This door closes an opening 189 mm wide and 426 mm high in the 1.9 mm front sheet of a packing machine's cabinet, lies flush with it and swings out past 90° for access to air and feeder controls. From the opening's lower left corner, the two pivot pins stand 178 mm across and 9 mm behind the front, one at the lower and one at the upper edge, each with a 5.96 mm shoulder that leaves 5 mm up to a 10 mm head inside the door, and a 2 mm washer lies under the door; an 8 mm latch magnet meets its inner face 10.5 mm across and 213 mm up, on a body that begins 22 mm behind the front. An M5 earth stud points down from the door's top 132 mm across, and the shop builds 100 machines a year.

A flush door on hidden pins needs depth at its top and bottom, so it is a folded tray of 185 x 422 x 18 mm. That leaves a 2 mm gap all round and 4 mm to the latch's body.

The sheet is 1.9 mm DC01. Steel lets the magnet hold the door without a separate strike plate, and washer plus sheet take 3.9 of the pin's 5 mm, so there is end room left for the coat. Laser and press brake need no tool of their own for 100 a year.

The 6.2 mm pivot holes lie 9 mm from the side and 9 mm behind the face. At 90° the face therefore stands 9 mm from the axis, while the opening's edge is 11 mm away, and the door can swing on. The top and bottom flanges run the full width and turn on the pins; the side flanges stop 0.2 mm short of them, so the corners need no weld. A 5 mm hole in the top flange takes the earth stud.

The part in CadQuery (millimetres):

```python
"""Side door. The origin is the door's own lower left front corner, 2 mm right of the opening's and 2 mm above it."""

import cadquery as cq

SHEET = 1.9
DOOR_WIDTH = 185
DOOR_DEPTH = 18
DOOR_HEIGHT = 422
DOOR_PIVOT = 9
SIDE_PIVOT = (DOOR_WIDTH - DOOR_PIVOT, DOOR_PIVOT)
SIDE_DOOR_EARTH = (130, 11)
BEND = 2 * SHEET


def block(width, height):
    """A block as deep as the door, centred along x and z, with its front at y = 0."""
    return cq.Workplane("XY").box(width, DOOR_DEPTH, height, centered=(True, False, True))


def tray(width, height):
    """Sheet with four folded edges and lapped corners; its closed side looks to the front."""
    # bends have one thickness as inner radius
    length = height - 2 * BEND
    sides = (
        block(width, length)
        .edges("|Z and <Y").fillet(BEND)
        .cut(
            block(width - 2 * SHEET, length)
            .edges("|Z and <Y").fillet(SHEET)
            .translate((0, SHEET, 0))
        )
    )
    length = width - 2 * BEND
    ends = (
        block(length, height)
        .edges("|X and <Y").fillet(BEND)
        .cut(
            block(length, height - 2 * SHEET)
            .edges("|X and <Y").fillet(SHEET)
            .translate((0, SHEET, 0))
        )
    )
    side_flanges = (
        cq.Workplane("XZ", origin=(0, BEND, 0))
        .rarray(width - SHEET, 1, 2, 1)
        .rect(SHEET, height - 2 * SHEET - 0.4)
        .extrude(-(DOOR_DEPTH - BEND))
    )
    end_flanges = (
        cq.Workplane("XZ", origin=(0, BEND, 0))
        .rarray(1, height - SHEET, 1, 2)
        .rect(width, SHEET)
        .extrude(-(DOOR_DEPTH - BEND))
    )
    return sides.union(ends).union(side_flanges).union(end_flanges)


def holes(d, depth, *places):
    """Holes that go down into the work from places on its top."""
    return (
        cq.Workplane("XY", origin=(0, 0, DOOR_HEIGHT))
        .pushPoints(places)
        .circle(d / 2)
        .extrude(-depth)
    )


door = (
    tray(DOOR_WIDTH, DOOR_HEIGHT)
    .translate((DOOR_WIDTH / 2, 0, DOOR_HEIGHT / 2))
    .cut(holes(6.2, DOOR_HEIGHT, SIDE_PIVOT))
    .cut(holes(5, SHEET, SIDE_DOOR_EARTH))
)

result = door
```
